Two of these carry the lid of a pool robot, so 60,000 are needed a year. Each holds a 4 mm stainless pin, 12 mm long, on which a 4 mm thick hinge arm swings through 112 degrees. Take the pin's centre as datum. The bracket hangs from two bosses under the shell, 7.4 mm across, whose faces lie 2.5 mm below the pin's axis and 17 mm ahead of it, 6 mm to each side of the arm's middle plane. They take 3.5 mm thread-forming screws from below, with heads 6.6 mm across. When the robot is hauled out, water inside pushes on the lid with an estimated 35 N at each pin. The bracket lives in chlorinated water and gets no grease.

The pin lies 17 mm behind the screws, so this is a short cantilever with a fork at its end. Acetal suits a wet, ungreased hinge, and moulding gives foot and fork in one piece, with a side pin for the eyes.

The foot is 21 x 11.5 x 3 mm. At the line of its two 4 mm holes, 13 mm of width is left, so 35 x 17 / (13 x 3² / 6) gives 31 MPa, about half of what acetal yields at. The cheeks are 3.6 mm thick and 10 mm high, much stiffer than the foot. They stand 4.7 mm apart at the root, which leaves the arm 0.35 mm on each side. Their front ends stop just short of the shell's bosses. The eyes are 3.9 mm, so the 4 mm pin is held by its press fit while the arm turns on it.

The model, in FreeCAD:

```python
"""Hinge bracket."""

import math
import FreeCAD as App
import Part
from FreeCAD import Vector

DRAFT = 1
SIDES = (1, -1)
CLEAR = 4
HINGE_Y = -30
HINGE_Z = 201
ARM_THICK = 4
BRACKET_Y, BRACKET_PITCH, BRACKET_Z = -47, 12, 198.5


def slope(height, angle=DRAFT):
    return abs(height) * math.tan(math.radians(angle))


def rounded(z, width, length, r, at=(0, 0)):
    corners = ((1, 1, 0), (-1, 1, 90), (-1, -1, 180), (1, -1, 270))
    arcs = []
    for sx, sy, start in corners:
        cx = at[0] + sx * (width / 2 - r)
        cy = at[1] + sy * (length / 2 - r)
        points = []
        for turn in (0, 45, 90):
            a = math.radians(start + turn)
            points.append(Vector(cx + r * math.cos(a), cy + r * math.sin(a), z))
        arcs.append(points)
    edges = []
    for i, points in enumerate(arcs):
        edges.append(Part.Arc(*points).toShape())
        edges.append(Part.LineSegment(points[2], arcs[(i + 1) % 4][0]).toShape())
    return Part.Wire(edges)


def block(root, tip, width, length, r, at=(0, 0), draft=DRAFT):
    """A rounded block of this size at its root, drafted toward its tip."""
    lean = slope(tip - root, draft)
    return Part.makeLoft([
        rounded(root, width, length, r, at),
        rounded(tip, width - 2 * lean, length - 2 * lean, r - lean, at),
    ], True, True)


def make_hinge_bracket():
    seat, reach, cheek = BRACKET_Z - HINGE_Z, BRACKET_Y - HINGE_Y, 3.6
    plate = Part.Face(rounded(seat, BRACKET_PITCH + 9, 11.5, 2, (0, reach + 1)))
    bracket = plate.extrude(Vector(0, 0, -3))
    cheeks = [
        block(seat - 3, 4.5, cheek, 17.4, 0.8, (side * (ARM_THICK / 2 + 0.35 + cheek / 2), -4.1))
        for side in SIDES
    ]
    bracket = bracket.multiFuse(cheeks).removeSplitter()
    for side in SIDES:
        bracket = bracket.cut(Part.makeCylinder(CLEAR / 2, 3, Vector(side * BRACKET_PITCH / 2, reach, seat - 3)))
    bracket = bracket.cut(Part.makeCylinder(3.9 / 2, 16, Vector(-8, 0, 0), Vector(1, 0, 0)))
    return bracket


result = make_hinge_bracket()
Part.show(result)
```
